The rear edge of a 3 mm tread plate on a transport dolly needs a support that it can be screwed to, strong enough for a person of 100 kg standing there. The plate's underside is level with the top of a 200 mm high steel cross tube, whose corners are rounded 16 mm, and the plate runs forward from there. Its four M6 × 12 screws sit 20 mm in front of the tube's face, at 140 and 330 mm to each side of the middle. Two slots in the plate, from 385 to 475 mm to each side and close to the tube, must stay open. About 200 mm below the plate is free. The screws are undone for service from above only. One per machine, ten machines a year.

Since the screws can be reached only from above, the support itself must hold the threads. A 40 × 40 × 6 mm angle in S235 gives both a shelf and a face to weld on, and needs only a saw, a drill and a tap.

The shelf lies level with the top of the tube, with the M6 holes in the middle of its 40 mm width. Six millimetres give each screw six turns of thread. The other leg hangs down the tube's face. The tube's corner takes up its first 16 mm, so 24 mm still lie on the flat for the weld. I saw the angle 740 mm long: it reaches 40 mm past the outer screws and ends 15 mm before the slots.

The part in build123d (millimetres):

```python
"""Tread ledge, drawn upside down: x runs along the tube from its middle, y forward from its face, and z down from its top."""

from build123d import *

LEDGE, LEDGE_T, LEDGE_HALF, LEDGE_SCREWS = 40, 6, 370, (-330, -140, 140, 330)
CUT = Mode.SUBTRACT


def block(x0, x1, y0, y1, z0, z1, mode=Mode.ADD):
    with Locations(((x0 + x1) / 2, (y0 + y1) / 2, (z0 + z1) / 2)):
        Box(abs(x1 - x0), abs(y1 - y0), abs(z1 - z0), mode=mode)


def holes(d, points, z0=-1, z1=100, mode=CUT):
    with Locations(*[(x, y, (z0 + z1) / 2) for x, y in points]):
        Cylinder(d / 2, abs(z1 - z0), mode=mode)


LEDGE_HOLES = [(y, LEDGE / 2) for y in LEDGE_SCREWS]

with BuildPart() as ledge:
    block(-LEDGE_HALF, LEDGE_HALF, 0, LEDGE, 0, LEDGE_T)
    block(-LEDGE_HALF, LEDGE_HALF, 0, LEDGE_T, 0, LEDGE)
    holes(6, LEDGE_HOLES)

result = ledge.part
```
